Where a 5.8 mm video cable leaves a small plastic case, it needs a strain relief that takes a 40 N pull, stops the cable twisting and eases its bend. The case wall is 1.8 mm thick and closes in two halves round a 7.4 mm square opening with 1 mm corner radii; measured from the wall's outer face, the jacket ends 4.5 mm inside and a circuit board starts at 5.5 mm, while the room inside reaches 4.9 mm above and below the cable's axis and a second cable runs 18 mm to one side. It works indoors at 0 to 40 °C, and we need 10,000 a year.

A soft part moulded straight onto the jacket grips it along the whole length, so this is TPE, insert-moulded on the cable.

The neck is 7.8 mm square, so the two case halves squeeze it by 0.2 mm a side, and its flats stop twist. It is 1.9 mm long, 0.1 mm more than the wall. Inside, a flange 11.5 mm wide, 9 mm high and 2 mm thick takes the pull. The height is what the case allows; the extra width adds bearing area. At 40 N the flange presses at about 0.85 MPa, and the neck's 33 mm² net section sees 1.2 MPa. The flange ends 3.9 mm inside, clear of the board.

Outside, the boot tapers over 19.5 mm from 11.5 mm square to 8.5 mm, with a small bevel at the end, so it grows more flexible towards the tip. Its sides lean 1° from the parting line for release.

The part in FreeCAD (millimetres):

```python
"""VGA boot."""

from math import cos, radians, sin, tan

import FreeCAD as App
import Part
from FreeCAD import Vector

DRAFT = 1
PLAY = 0.1
REVEAL = 0.3
WALL = 1.8
VGA_CABLE = 5.8
BOOT_L = 19.5
BOOT_ROOT = 11.5
BOOT_TIP = 8.5
BOOT_R = 2
NECK = 7.8
NECK_R = 1
FLANGE_H = 9
FLANGE_T = 2


def drafted(x, width, height, radius):
    """A rounded rectangle whose sides lean in from the parting line."""
    lean = radians(DRAFT)
    y, z = width / 2 - height / 2 * tan(lean), height / 2
    setback = radius * tan(radians(90 - DRAFT) / 2)
    middle = radians(90 + DRAFT) / 2
    side_y, side_z = y + setback * sin(lean), z - setback * cos(lean)
    top_y = y - setback
    mid_y, mid_z = top_y + radius * cos(middle), z - radius + radius * sin(middle)
    points = [
        (width / 2, 0),
        (side_y, side_z),
        (mid_y, mid_z),
        (top_y, z),
        (-top_y, z),
        (-mid_y, mid_z),
        (-side_y, side_z),
        (-width / 2, 0),
    ]
    edges = []
    for turn in (1, -1):
        p = [Vector(x, turn * a, turn * b) for a, b in points]
        edges += [
            Part.LineSegment(p[0], p[1]).toShape(),
            Part.Arc(p[1], p[2], p[3]).toShape(),
            Part.LineSegment(p[3], p[4]).toShape(),
            Part.Arc(p[4], p[5], p[6]).toShape(),
            Part.LineSegment(p[6], p[7]).toShape(),
        ]
    return Part.Wire(edges)


cable = VGA_CABLE

boot = Part.makeLoft(
    [
        drafted(-BOOT_L, BOOT_TIP - 2 * REVEAL, BOOT_TIP - 2 * REVEAL, BOOT_R),
        drafted(-BOOT_L + REVEAL, BOOT_TIP, BOOT_TIP, BOOT_R),
        drafted(0, BOOT_ROOT, BOOT_ROOT, BOOT_R),
    ],
    True,  # solid
    True,  # ruled
)
neck = Part.Face(drafted(0, NECK, NECK, NECK_R)).extrude(Vector(WALL + PLAY, 0, 0))
flange = Part.Face(drafted(WALL + PLAY, BOOT_ROOT, FLANGE_H, NECK_R)).extrude(Vector(FLANGE_T, 0, 0))
lead = Part.makeCylinder(cable / 2, 2 * BOOT_L, Vector(-BOOT_L, 0, 0), Vector(1, 0, 0))

result = boot.fuse(neck).fuse(flange).cut(lead)
Part.show(result)
```
